- Lays the mortar: it leads it from a hose coupling straight down to the print.
- Datum: the robot's tool axis, which the upright pipe crosses; z up.
- Coupling: cam-lever type with a G1 female thread, 20 mm deep, whose lower end is at z = 220. Its levers need free air round them.
- Bracket: a flat steel saddle, 40 wide, touches the pipe from z = -78 to 62 and is joined for good.
- The round tool plate behind reaches down to z = -105. It must pass at least 150 mm above fresh mortar.
- Mortar at 20 bar with grain up to 4 mm; it scours, and is rinsed out every shift.
- 300 a year, plus spares for wear.

A straight length of standard DN25 tube, 33.7 x 3.2 mm, does this with the least work. Its 27.3 mm bore is almost seven grains wide and has no step or bend where mortar could set. Mild steel S235 welds to the saddle.

The lathe faces both ends and cuts the thread. The lower end is at z = -300, so the tool plate passes 195 mm above the print. The upper end is at z = 240, which puts 20 mm of thread into the coupling. In all it is 540 mm long.

For G1 the top is turned to 33.25 mm over 28 mm, so the thread runs out below the coupling. The wall is thinnest under that thread, about 1.5 mm. At 20 bar it sees 2 x 27.3 / (2 x 1.5) = 18 MPa, which leaves plenty for wear.

The outlet is the plain tube end, its edges broken by 0.5 mm. It is easy to scrape clean.

CAD program (build123d, mm):

```python
"""Nozzle pipe."""

from build123d import *

PIPE_D, PIPE_WALL, PIPE_Z = 33.7, 3.2, (-300, 240)  # DN25
PIPE_THREAD = 20
PIPE_MAJOR = 33.25


def section_of(profile):
    """A half section through (radius, height) points; a third number rounds that corner."""
    with BuildSketch(Plane.XZ) as half:
        with BuildLine():
            Polyline(*[p[:2] for p in profile], close=True)
        make_face()
        for p in profile:
            if len(p) > 2:
                fillet(half.vertices().sort_by_distance((*p[:2], 0))[0], p[2])
    return half.sketch


def sleeve_section(bore, outer, low, high, edge=0.5):
    a, b = bore / 2, outer / 2
    return [(a + edge, low), (b - edge, low), (b, low + edge), (b, high - edge), (b - edge, high), (a + edge, high), (a, high - edge), (a, low + edge)]


PIPE_END = [(PIPE_MAJOR / 2 - 0.8, 0), (PIPE_MAJOR / 2, -0.8), (PIPE_MAJOR / 2, -PIPE_THREAD - 8), (PIPE_D / 2, -PIPE_THREAD - 10)]
PIPE = sleeve_section(PIPE_D - 2 * PIPE_WALL, PIPE_D, *PIPE_Z)
PIPE[3:5] = [(r, PIPE_Z[1] + z) for r, z in PIPE_END[::-1]]

with BuildPart() as pipe:
    revolve(section_of(PIPE), Axis.Z)

result = pipe.part
```
